- One of two upright rails that hang a 67 kg transformer on a wall, and keep its back 57 mm off so that air can rise behind it.
- Positions: x up from the case's lower end, y outward from its centreline, z from the wall.
- Wall: two 3/8 in bolts, already in place, at y 118 and x 167 and 329 once the unit hangs.
- Case back: flat, at z 57, up to x 389.5. From x 372 upward the cap's edge stands 1.7 behind it.
- Conduit enters the back near y 36; keep y 0 to 60 free. The unit may reach y 165.
- Load: 660 N acting 181 from the wall. At the upper bolts that pulls outward with 660 × 181 / 162 = 740 N, or 370 N a rail.
- A sling round the case lifts it; centre of gravity below x 280.
- Outdoor use. 2,000 a year.

The rail must bridge 57 mm between wall and case and leave the bolts within reach. A Z does both: one flange is spot welded to the back, and the foot points outward, so a spanner gets in from the side. It is laser-cut and folded from galvanised sheet, then powder coated with the case.

The unit is hung on bolts already in the wall, so the foot has keyholes. A 24 mm hole passes the bolt's head, and an 11 mm slot runs 35 up from it.

The bolt sits 28 from the web. If 60 mm of the foot works, 2.5 mm sheet bends at 370 × 28 / (60 × 2.5² / 6) = 166 MPa; 1.5 mm sheet would see 460. An overload test must confirm this.

A notch 7 deep clears the cap. A 45 × 16 slot in the web at x 330 keeps the sling above the centre of gravity.

The model, in FreeCAD:

```python
"""Near rail.

x and z are as in the brief. Here y = 0 is the middle of the web, 90 from the case's centreline, and -y points outward.
"""

import math

import FreeCAD as App
import Part
from FreeCAD import Vector

LENGTH = 394
WIDTH = 280
STAND_OFF = 57  # air space between wall and back
BEND_R = 3  # inside radius of the case's folds
CAP_FLANGE = 22
RAIL_L, RAIL_R = 390, 22
RAIL_SHEET = 2.5
RAIL_FOOT = 50
RAIL_WEB_Y = WIDTH / 2 - RAIL_FOOT
RAIL_TOP, RAIL_NOTCH_L, RAIL_NOTCH_H = 24, RAIL_L - LENGTH + CAP_FLANGE + 1, 7  # the notch clears the cap
KEYHOLE_X, KEYHOLE_PITCH, KEYHOLE_Y = 132, 162, 118
KEYHOLE_D, KEYHOLE_SLOT, KEYHOLE_RUN = 24, 11, 35
SLING_X, SLING_SLOT = 330, (45, 16)  # keeps a sling round the case above the centre of gravity


def arc(center, radius, start, end):
    """Arc in the YZ plane, angles in degrees from +y towards +z."""
    points = []
    for angle in (start, (start + end) / 2, end):
        a = math.radians(angle)
        points.append(center + Vector(0, radius * math.cos(a), radius * math.sin(a)))
    return Part.Arc(*points).toShape()


def folded():
    """Section of the folded sheet: foot, web and top flange."""
    half = RAIL_SHEET / 2
    outer = BEND_R + RAIL_SHEET
    low = Vector(0, half - outer, outer)
    high = Vector(0, outer - half, STAND_OFF - outer)
    bends = [
        arc(low, outer, -90, 0),
        arc(high, BEND_R, 180, 90),
        arc(high, outer, 90, 180),
        arc(low, BEND_R, 0, -90),
    ]
    corners = [
        Vector(0, -RAIL_FOOT, 0),
        Vector(0, low.y, 0),
        Vector(0, half, low.z),
        Vector(0, half, high.z),
        Vector(0, high.y, STAND_OFF - RAIL_SHEET),
        Vector(0, RAIL_TOP, STAND_OFF - RAIL_SHEET),
        Vector(0, RAIL_TOP, STAND_OFF),
        Vector(0, high.y, STAND_OFF),
        Vector(0, -half, high.z),
        Vector(0, -half, low.z),
        Vector(0, low.y, RAIL_SHEET),
        Vector(0, -RAIL_FOOT, RAIL_SHEET),
    ]

    def line(i, j):
        return Part.LineSegment(corners[i], corners[j]).toShape()

    edges = [
        line(0, 1), bends[0],
        line(2, 3), bends[1],
        line(4, 5), line(5, 6), line(6, 7), bends[2],
        line(8, 9), bends[3],
        line(10, 11), line(11, 0),
    ]
    return Part.Face(Part.Wire(edges))


def slot(run, width, height):
    """Upright slot along x, with the centre of its first end at the origin."""
    r = width / 2
    edges = [
        Part.LineSegment(Vector(0, -r, 0), Vector(run, -r, 0)).toShape(),
        Part.Arc(Vector(run, -r, 0), Vector(run + r, 0, 0), Vector(run, r, 0)).toShape(),
        Part.LineSegment(Vector(run, r, 0), Vector(0, r, 0)).toShape(),
        Part.Arc(Vector(0, r, 0), Vector(-r, 0, 0), Vector(0, -r, 0)).toShape(),
    ]
    return Part.Face(Part.Wire(edges)).extrude(Vector(0, 0, height))


part = folded().extrude(Vector(RAIL_L, 0, 0))
foot_corners = [
    e for e in part.Edges
    if e.CenterOfMass.y < -RAIL_FOOT + 0.01 and e.Length < RAIL_L / 2
]
part = part.makeFillet(RAIL_R, foot_corners)

part = part.cut(Part.makeBox(
    2 * RAIL_NOTCH_L, 2 * RAIL_FOOT, 2 * RAIL_NOTCH_H,
    Vector(RAIL_L - RAIL_NOTCH_L, -RAIL_FOOT, STAND_OFF - RAIL_NOTCH_H),
))

for k in range(2):
    position = Vector(KEYHOLE_X + k * KEYHOLE_PITCH, RAIL_WEB_Y - KEYHOLE_Y, 0)
    part = part.cut(slot(KEYHOLE_RUN, KEYHOLE_SLOT, RAIL_SHEET).translated(position))
    part = part.cut(Part.makeCylinder(KEYHOLE_D / 2, RAIL_SHEET, position))

sling_run = SLING_SLOT[0] - SLING_SLOT[1]
sling = slot(sling_run, SLING_SLOT[1], 2 * RAIL_SHEET)
sling.Placement = App.Placement(
    Vector(SLING_X - sling_run / 2, RAIL_SHEET, STAND_OFF / 2),
    App.Rotation(Vector(1, 0, 0), 90),
)
part = part.cut(sling)

result = part.removeSplitter()
Part.show(result)
```
